On top of an instrument head lies a data plate that must stay legible through years of hosing. Cover it with something the user can lift, that stays up while he reads.

Datum: the deck under the plate is z = 0; x = 0 its middle; y = 0 the front of the bed. The plate covers x ±19, y 7 to 21; its screws rise to 3.4. Two towers stand 82 apart. Ledges 3.5 below the deck run before y = 7 and behind y = 21; the bed ends at y = 28. In each front corner a slot, open in front, goes down to 9.5 below the deck, from x = ±35 to ±41 and back to y = 3.5.

Hinge: 2.5 mm pins from the towers on the line y = 24.5, z = 0, reaching in to x = ±36.4. There the towers are recessed to x = ±42.5, and an O-ring 2.5 x 2 sits on each pin. Behind, the head is a cylinder along y, of radius 39.3, centred 43.5 below the deck.

It must open past 90°. A palm may press 100 N on it when shut. Outdoors, -10 to 60 °C. 3,000 a year.

PBT with 30% glass stands weather and keeps its shape. It is injection moulded, open below and behind, so the mould needs no undercut; the hinge eyes are drilled.

The flap is 79 wide, 1.5 clear of each tower. The top is 2 thick and crowned, 7 high in the middle, which clears the plate's screws by over 1 mm. Side walls of 3.5 rest on the deck and take a palm's load. The front wall reaches 2 mm below the deck, which sheds water and stiffens the edge; its sag under 100 N is to be tested. Two ears at the front corners reach down 7.5.

Each knuckle is 6 across and 4.5 long, with a 3 mm eye that runs free on the pin. It ends 1.6 short of the tower, so the O-ring is squeezed 20% and brakes the flap at any angle. The tail, 2 mm behind the hinge, stops it on the cylinder at about 111°.

The model, in CadQuery:

```python
"""Flap, shut; its side walls rest on the deck. x and y are the brief's, but z = 0 is the axis of the head's cylinder, 43.5 below the deck."""

import cadquery as cq

DRAFT = 1
BOX_L = 28
DECK_Z = 43.5
FLAP_W, FLAP_Y, FLAP_EDGE, FLAP_CROWN, FLAP_WALL, SKIRT_Z, EAR_Z, EAR_W, EAR_L = 79, 0, 49, 50.5, 2, 41.5, 36, 3.5, 2
HINGE_Y = 24.5
HINGE_Z = DECK_Z
KNUCKLE_R = 3
KNUCKLE_W = 4.5
FLAP_TAIL = 2
FLAP_EYE, BRAKE_X, BRAKE_GAP = 3, 42.5, 1.6  # the flap runs free on its pins; an O-ring squeezed beside each knuckle brakes it


def flap_shell(y0, y1, width, drop):
    """A drafted block from the hinge's level up to the crown."""
    half = FLAP_W / 2
    block = (
        cq.Workplane("XY", origin=(0, (y0 + y1) / 2, HINGE_Z))
        .rect(width, y1 - y0)
        .extrude(FLAP_CROWN - HINGE_Z + 1, taper=DRAFT)
    )
    arch = (
        cq.Workplane("XZ")
        .moveTo(-half, FLAP_EDGE - drop)
        .threePointArc((0, FLAP_CROWN - drop), (half, FLAP_EDGE - drop))
        .lineTo(half, 0)
        .lineTo(-half, 0)
        .close()
        .extrude(2 * BOX_L, both=True)
    )
    return block.intersect(arch)


def flap_room():
    return flap_shell(FLAP_Y + FLAP_WALL, BOX_L + 2, FLAP_W - 2 * EAR_W, FLAP_WALL)


def flap_outside():
    shell = flap_shell(FLAP_Y, HINGE_Y + FLAP_TAIL, FLAP_W, 0)
    # "YX" looks down: local x runs along Y, local y along X
    below = cq.Workplane("YX", origin=(0, FLAP_Y, HINGE_Z))
    skirt = (
        below.center(FLAP_WALL / 2, 0)
        .rect(FLAP_WALL, FLAP_W)
        .extrude(HINGE_Z - SKIRT_Z, taper=DRAFT)
    )
    ear_x = (FLAP_W - EAR_W) / 2
    ears = (
        below.pushPoints([(EAR_L / 2, -ear_x), (EAR_L / 2, ear_x)])
        .rect(EAR_L, EAR_W)
        .extrude(HINGE_Z - EAR_Z, taper=DRAFT)
    )
    knuckles = (
        cq.Workplane("YZ", origin=(BRAKE_X - BRAKE_GAP - KNUCKLE_W, HINGE_Y, HINGE_Z))
        .circle(KNUCKLE_R)
        .extrude(KNUCKLE_W)
        .mirror("YZ", union=True)
    )
    return shell.union(skirt).union(ears).union(knuckles)


outside, room = flap_outside(), flap_room()
eye = (
    cq.Workplane("YZ", origin=(0, HINGE_Y, HINGE_Z))
    .circle(FLAP_EYE / 2)
    .extrude(FLAP_W, both=True)
)

result = outside.cut(room).cut(eye)
```
